The control board of a desk-top animatronic kit lies directly above two 9 V batteries with metal cans. This part separates them and closes the board's case from below.

- Board: 84 x 52 x 1.6 mm, with holes at ±38 and ±22 mm from its centre. Soldered pins stand up to 2 mm below it, anywhere except within 7 mm of the holes.
- Case: 87.8 x 55.8 mm outside. It stands on the board's upper face at the corners, and must press on the board alone.
- Support below, all at one height: posts 8 mm across under the four holes, an 8 mm rib between the batteries, and a wall round the outline, which is open at the rear for 27 mm behind each battery. The battery tops are 0.5 mm lower.
- Four M3 screws pass through case, board and this part into the posts, each clamping with 250 N.
- Every millimetre of height raises the case.
- 200 a year.

A bare solder joint on a battery can would short the supply, so a closed floor has to lie between them. PLA insulates, and a shallow tray prints flat without support.

The floor is 1.2 mm thick. Four corner blocks lift the board 2.4 mm above it, which clears 2 mm pins by 0.4 mm. The blocks are 9 mm square, a little wider than the posts below, so the screws' clamping force goes straight down through solid plastic and does not bend the floor. Their holes are 3.4 mm.

The rim is 1.6 mm wide and leaves 0.3 mm round the board, so it locates the board while the screws go in. It stands 4.8 mm high, 0.4 mm below the board's upper face. The case therefore lands on the board and not on the rim. A 0.4 mm chamfer inside the rim leads the board in.

The model, in build123d:

```python
"""Case floor. A tray under the board, which lies on its four corner blocks, inside its rim."""

from build123d import *

RUN = 0.3
LEAD = 0.4  # lead-in and bed chamfers
M3_CLEAR = 3.4
BOARD_W = 84
BOARD_D = 52
FLOOR_T, FLOOR_ROOM, FLOOR_RIM = 1.2, 2.4, 1.2  # the case's floor lies between the batteries and the solder joints
BOARD_HOLES = [(x, y) for x in (-38, 38) for y in (-22, 22)]
POST_D = 8
CASE_WALL = 1.6
CASE_W = BOARD_W + 2 * (RUN + CASE_WALL)
CASE_D = BOARD_D + 2 * (RUN + CASE_WALL)
UP = (0, 0, 1)
ON, UNDER = (Align.CENTER, Align.CENTER, Align.MIN), (Align.CENTER, Align.CENTER, Align.MAX)


def block(x, y, z, mode=Mode.ADD):
    """A box between two values on each axis."""
    with Locations((min(x), min(y), min(z))):
        Box(abs(x[1] - x[0]), abs(y[1] - y[0]), abs(z[1] - z[0]), align=Align.MIN, mode=mode)


def about(middle, size):
    return middle - size / 2, middle + size / 2


def bore(at, out, d, depth, lead=0):
    """A hole from a face whose normal is out, with a lead-in."""
    with Locations(Plane(at, z_dir=out)):
        Cylinder(d / 2, depth, align=UNDER, mode=Mode.SUBTRACT)
        if lead:
            Cone(d / 2, d / 2 + lead, lead, align=UNDER, mode=Mode.SUBTRACT)


seat = FLOOR_T + FLOOR_ROOM
with BuildPart() as tray:
    Box(CASE_W, CASE_D, seat + FLOOR_RIM, align=ON)
    chamfer(tray.edges().group_by(Axis.Z)[0], LEAD)
    block(about(0, CASE_W - 2 * CASE_WALL), about(0, CASE_D - 2 * CASE_WALL), (FLOOR_T, seat + FLOOR_RIM), Mode.SUBTRACT)
    chamfer(tray.faces().sort_by(Axis.Z)[-1].inner_wires()[0].edges(), LEAD)
    for x, y in BOARD_HOLES:
        block(about(x, POST_D + 1), about(y, POST_D + 1), (FLOOR_T, seat))
        bore((x, y, seat), UP, M3_CLEAR, seat)

result = tray.part
```
